- Housing for a toy's cord-wound spring motor; 200,000 a year.
- Datum: x from the toy's middle plane, y back, z up from the floor.
- 2 mm shafts at y, z: axle 14.5, 12.5 and drum 10.36, 34.47, both turning; idler 8.48, 21.10 and step gear 5.55, 11.56, both fixed. Governor spindle, 3.2 mm: 2.32, 19.96.
- Gear radii: axle 6.8, step 6.6, idler 7.4, drum 9.4 mm.
- Thrust faces: idler x 3; axle, step gear, spindle −5.4.
- Spring: x −11.05 to −3.05, opening out to 22 mm. Its end is a U, 1.5 mm inside.
- Spool flanges: 21.6 mm, x −2.7 to 2.7. The 0.8 mm cord must stay between them.
- Rubber brake weight: 14.2 mm, x −12.7 to −19.7.
- Cover at x 11.6; wheel hub at −20.8; base screw at −17, 19.6, 17.
- Cover screws: three 2.2 × 6.5 mm tapping screws at y, z: 0.9, 44.4; −7.8, 21.4; 24.1, 17.
- Cord guide 4.4 mm high, rear wall, z 34.5, from x −2.7; switch neck 2.8 mm, front wall, z 34.8, from x 6.8.
- Drum bearing: 43 N backward.

Every shaft lies along x, so the case is a deep tray in ABS, injection moulded along x and open toward the cover. Its 1.3 mm wall wraps round the gears as a band.

A round pocket, 22 mm at its floor, holds the spring. Its wall is 1.0 to 1.3 mm thick, so the spring's U hooks over it through a slot. The wall continues past the spool with a gap of 0.3 to 0.4 mm at the flanges, which 0.8 mm cord cannot enter. The U slides in from the pocket's rim, so its slot runs on past the spool. A slot 1.2 mm wide at the floor would open to 1.4 to 1.5 mm there, and slack cord could slip out toward the gears. So the slot is 0.6 mm wide at the floor, of which the U takes up about 0.5 mm, and 0.7 mm at the rim, 0.1 mm less than the cord. Its sides have only 0.2° of draft and are polished along x; 0.55° would open it to 0.87 mm.

The drum's bearing stands outside the floor, which leaves the spring its full width. There 43 N on about 2 × 2.5 mm is 9 MPa, acceptable for a short pull. Turning shafts run in 2.2 mm holes; fixed ones sit in 2.12 mm seats.

Also outside are a 15 mm cup for the brake weight, a slotted foot for the base screw and a ribbed saddle over the axle that ends 0.5 mm from the wheel. Notches open to the rim let guide and switch slide in before the cover goes on.

CAD program (CadQuery, mm):

```python
"""Motor case."""

import math
import cadquery as cq

DRAFT = 0.75
PILOT_D = 1.75
CLEAR_D = 2.5
BOSS_D = 4.4
PIN_GRIP = 2.8
WHEEL_D = 25
AXLE_Y = 14.5
AXLE_Z = WHEEL_D / 2
SADDLE_X, SADDLE_D, SADDLE_RIB_H = 20.3, 4.4, 9       # a ribbed saddle on each side of the motor carries the axle next to its wheel
SHAFT_X = -10
SHAFT_PLAY = 0.3
DRUM_SHAFT_X = -14
RUNNING_D = 2.2
SEAT_D = 2.12
MODULE = 0.5
DRUM_GEAR, IDLER_PINION = (36, -0.1, 3, 6.4), (18, 0.1, 3.4, 6.7)
IDLER_WHEEL, AXLE_PINION = (28, -0.25, 6.7, 9.4), (14, 0.25, 1.7, 9.6)
AXLE_WHEEL, STEP_PINION = (26, -0.3, -1.3, 1.7), (10, 0.3, -2.2, 2)
STEP_WHEEL, GOVERNOR_PINION = (25, -0.3, -5.2, -2.2), (11, 0.3, -5.2, -2.3)
IDLER_ANGLE, DRUM_ANGLE, STEP_ANGLE, GOVERNOR_ANGLE = 125, 82, 186, 111       # each seen from the shaft before it


def beside(centre, angle, wheel, pinion):
    distance = MODULE * ((wheel[0] + pinion[0]) / 2 + wheel[1] + pinion[1])
    return centre[0] + distance * math.cos(math.radians(angle)), centre[1] + distance * math.sin(math.radians(angle))


AXLE_AT = (AXLE_Y, AXLE_Z)
IDLER_AT = beside(AXLE_AT, IDLER_ANGLE, IDLER_WHEEL, AXLE_PINION)
DRUM_AT = beside(IDLER_AT, DRUM_ANGLE, DRUM_GEAR, IDLER_PINION)
STEP_AT = beside(AXLE_AT, STEP_ANGLE, AXLE_WHEEL, STEP_PINION)
GOVERNOR_AT = beside(STEP_AT, GOVERNOR_ANGLE, STEP_WHEEL, GOVERNOR_PINION)
CASE_X, CASE_RIM_X, CASE_WALL = -12.5, 11.6, 1.3
CASE_BOSS_X = -5.4
BOSS_R = 2.1
CASE_SCREWS, CASE_LUG_L = ((0.9, 44.4), (-7.8, 21.4), (24.1, 17)), 7.2
WHEEL_ROOM = 7.45
CASE_FOOT = (-17, AXLE_Y + 5.1)
FOOT_Z = 17
FOOT_T = 1.5
POCKET_D, POCKET_WALL, POCKET_X = 22, 1.1, 2.7       # its wall holds the spring and keeps the cord away from the gears
HOOK_ANGLE = 222
HOOK_SLOT, HOOK_DRAFT = 0.6, 0.2       # the slot stays narrower than the 0.8 cord right up to the pocket's rim
SPOOL_X = -1.7
FLANGE_T = 1
PAWL_X = 3
CORD_Z = DRUM_AT[1]
GUIDE_TONGUE_H = 4.4
GUIDE_MOUTH_Y = DRUM_AT[0] + POCKET_D / 2 + 0.15
SWITCH_X = 6.8
SWITCH_NECK = 2.8
LEAF_PLACES = (2.65, 3.85)
CUP_D = 15
CUP_DEPTH = 7.5
SPINDLE_D = 3.2


def rod(y, z, tip, root, d, draft=DRAFT):
    """A round post along x, d across at its tip and drafted toward its root."""
    root_r = d / 2 + abs(root - tip) * math.tan(math.radians(draft))
    return (
        cq.Workplane("XY", origin=(0, y, z))
        .polyline([(tip, 0), (tip, d / 2), (root, root_r), (root, 0)])
        .close()
        .revolve(360, (0, 0), (1, 0))
    )


def bore(y, z, mouth, floor, d, lead=0.3, seat=0, draft=DRAFT):
    """A hole with a lead-in. It is d across over a short seat, which begins seat below its mouth, and drafted before and after."""
    depth, slope = abs(floor - mouth), math.tan(math.radians(draft))
    way = math.copysign(1, floor - mouth)
    wide, end = d / 2 + seat * slope, min(seat + PIN_GRIP + 0.2, depth)
    corners = [(0, -0.1), (wide + lead + 0.1, -0.1), (wide, lead)]
    if seat:
        corners.append((d / 2, seat))
    corners.append((d / 2, end))
    if end < depth:
        corners.append((d / 2 - (depth - end) * slope, depth))
    corners.append((0, depth))
    return (
        cq.Workplane("XY", origin=(0, y, z))
        .polyline([(mouth + way * w, r) for r, w in corners])
        .close()
        .revolve(360, (0, 0), (1, 0))
    )


def flared_block(at, angle, start, end, length, width, draft):
    """A block along x, length by width at its start, that widens by draft on every side toward its end."""
    growth = 2 * abs(end - start) * math.tan(math.radians(draft))
    turn = math.radians(angle)
    plane = cq.Plane(origin=(start, *at), xDir=(0, math.cos(turn), math.sin(turn)), normal=(1, 0, 0))
    return (
        cq.Workplane(plane)
        .rect(length, width)
        .workplane(offset=end - start)
        .rect(length + growth, width + growth)
        .loft(ruled=True)
    )


def polar(radius, degrees, centre=(0, 0)):
    turn = math.radians(degrees)
    return centre[0] + radius * math.cos(turn), centre[1] + radius * math.sin(turn)


CASE_WHEELS = [(AXLE_AT, WHEEL_ROOM), (DRUM_AT, POCKET_D / 2 + 0.45), (GOVERNOR_AT, CUP_D / 2 + 0.45), (STEP_AT, WHEEL_ROOM)]
CASE_SIDES = [
    math.degrees(math.atan2(b[1] - a[1], b[0] - a[0]) - math.acos((p - q) / math.dist(a, b)))
    for (a, p), (b, q) in zip(CASE_WHEELS, CASE_WHEELS[1:] + CASE_WHEELS[:1])
]     # the ways that its flat walls face
SWITCH_ANGLE, SWITCH_MIDDLE = CASE_SIDES[1], sum(LEAF_PLACES) / 2


def case_outline(x, grow):
    """A band round axle, drum, governor cup and step gear."""
    wheels, turns = [(at, r + grow) for at, r in CASE_WHEELS], CASE_SIDES
    last_at, last_r = wheels[-1]
    outline = cq.Workplane("YZ", origin=(x, 0, 0)).moveTo(*polar(last_r, turns[-1], last_at))
    for k, (at, r) in enumerate(wheels):
        sweep = (turns[k] - turns[k - 1]) % 360
        outline = (
            outline.lineTo(*polar(r, turns[k - 1], at))
            .threePointArc(polar(r, turns[k - 1] + sweep / 2, at), polar(r, turns[k], at))
        )
    return outline.close().val()


def case_block(grow, end):
    """The outline from the case's rim to end, drafted."""
    narrowing = (CASE_RIM_X - end) * math.tan(math.radians(DRAFT))
    sections = [case_outline(CASE_RIM_X, grow), case_outline(end, grow - narrowing)]
    return cq.Workplane(obj=cq.Solid.makeLoft(sections, True))


def motor_foot(x, y, wall_x):
    """A lug with an open slot for its screw."""
    way = math.copysign(1, x)
    slot = (
        cq.Workplane("XY", origin=(x + 3 * way, y, FOOT_Z - 1))
        .slot2D(6 + CLEAR_D, CLEAR_D)
        .extrude(FOOT_T + 2)
    )
    return flared_block((y, FOOT_Z + FOOT_T / 2), 0, wall_x, x + 2.6 * way, 6.4, FOOT_T + 0.1, -0.6).cut(slot)


def saddle(wall_x):
    """A bearing over the axle, open below, that reaches from the motor's wall to a wheel; it takes the axle as soon as a knock bends it."""
    tip = math.copysign(SADDLE_X, wall_x)
    rib = (
        cq.Workplane("YZ", origin=(wall_x, *AXLE_AT))
        .rect(1.25, SADDLE_RIB_H, centered=(True, False))
        .workplane(offset=tip - wall_x)
        .rect(1.05, SADDLE_D / 2 + 0.6, centered=(True, False))
        .loft(ruled=True)
    )
    underside = cq.Plane(
        origin=(wall_x, AXLE_Y, AXLE_Z - 0.7),
        xDir=(0, 1, 0),
        normal=(-math.copysign(0.012, wall_x), 0, 1),
    )
    return (
        rod(*AXLE_AT, tip, wall_x, SADDLE_D, 0.6)
        .union(rib)
        .cut(rod(*AXLE_AT, wall_x, tip, RUNNING_D, 0.6))
        .intersect(cq.Workplane(underside).box(30, 30, 20, centered=(True, True, False)))
    )


def case_notches():
    """The notches in the case's rim for the cord's guide and for the run switch."""
    switch_at = polar(SWITCH_MIDDLE, SWITCH_ANGLE + 90, polar(POCKET_D / 2 + 1, SWITCH_ANGLE, DRUM_AT))
    places = (((GUIDE_MOUTH_Y + 0.5, CORD_Z), 0, GUIDE_TONGUE_H, SPOOL_X - FLANGE_T - 0.1),
              (switch_at, SWITCH_ANGLE, SWITCH_NECK, SWITCH_X))
    return [flared_block(at, angle, bottom, CASE_RIM_X + 1, 3, width + 0.1, 0.55) for at, angle, width, bottom in places]


floor = CASE_X + CASE_WALL
case = case_block(CASE_WALL, CASE_X)
for y, z in CASE_SCREWS:
    case = case.union(rod(y, z, CASE_RIM_X - CASE_LUG_L, CASE_RIM_X, BOSS_D))
case = case.cut(case_block(0, floor))

# Pocket for spring and spool, with the slot for the hook
hook_at = polar(HOOK_SLOT / 2 + 0.25, HOOK_ANGLE + 90, polar(POCKET_D / 2 + 0.6, HOOK_ANGLE, DRUM_AT))
case = (
    case.union(rod(*DRUM_AT, POCKET_X, floor, POCKET_D + 2 * POCKET_WALL + 0.2, 0.55))
    .cut(rod(*DRUM_AT, floor, POCKET_X, POCKET_D))
    .cut(flared_block(hook_at, HOOK_ANGLE, floor, POCKET_X, 2.4, HOOK_SLOT, HOOK_DRAFT))
)

# Bearings; the drum's stands outside, clear of the spring
case = (
    case.union(rod(*AXLE_AT, CASE_BOSS_X, floor, 2 * BOSS_R))
    .union(rod(*STEP_AT, CASE_BOSS_X, floor, 2 * BOSS_R))
    .union(rod(*GOVERNOR_AT, CASE_BOSS_X, floor, SPINDLE_D + 2.4))
    .union(rod(*DRUM_AT, DRUM_SHAFT_X, CASE_X, 2 * BOSS_R + 0.4))
    .union(rod(*IDLER_AT, PAWL_X, floor, 2 * BOSS_R, 0.55))
)

# Governor cup, foot and saddle, outside
case = (
    case.union(rod(*GOVERNOR_AT, CASE_X - CUP_DEPTH, CASE_X, CUP_D + 2.4, 0.6))
    .cut(rod(*GOVERNOR_AT, CASE_X, CASE_X - CUP_DEPTH, CUP_D, 0.6))
    .union(motor_foot(*CASE_FOOT, CASE_X))
    .union(saddle(CASE_X))
    .cut(rod(*AXLE_AT, CASE_X, CASE_BOSS_X, RUNNING_D))
    .cut(rod(*GOVERNOR_AT, CASE_X, CASE_BOSS_X, SPINDLE_D + 0.2))
)

bottom = SHAFT_X - SHAFT_PLAY
case = (
    case.cut(bore(*AXLE_AT, CASE_BOSS_X, CASE_BOSS_X - 1, RUNNING_D))
    .cut(bore(*DRUM_AT, floor, DRUM_SHAFT_X - 0.1, RUNNING_D))
    .cut(bore(*STEP_AT, CASE_BOSS_X, bottom, SEAT_D, seat=2))
    .cut(bore(*IDLER_AT, PAWL_X, bottom, SEAT_D, seat=10.4, draft=0.6))
)
for y, z in CASE_SCREWS:
    case = case.cut(bore(y, z, CASE_RIM_X, CASE_RIM_X - CASE_LUG_L + 1.2, PILOT_D))
for notch in case_notches():
    case = case.cut(notch)

result = case
```
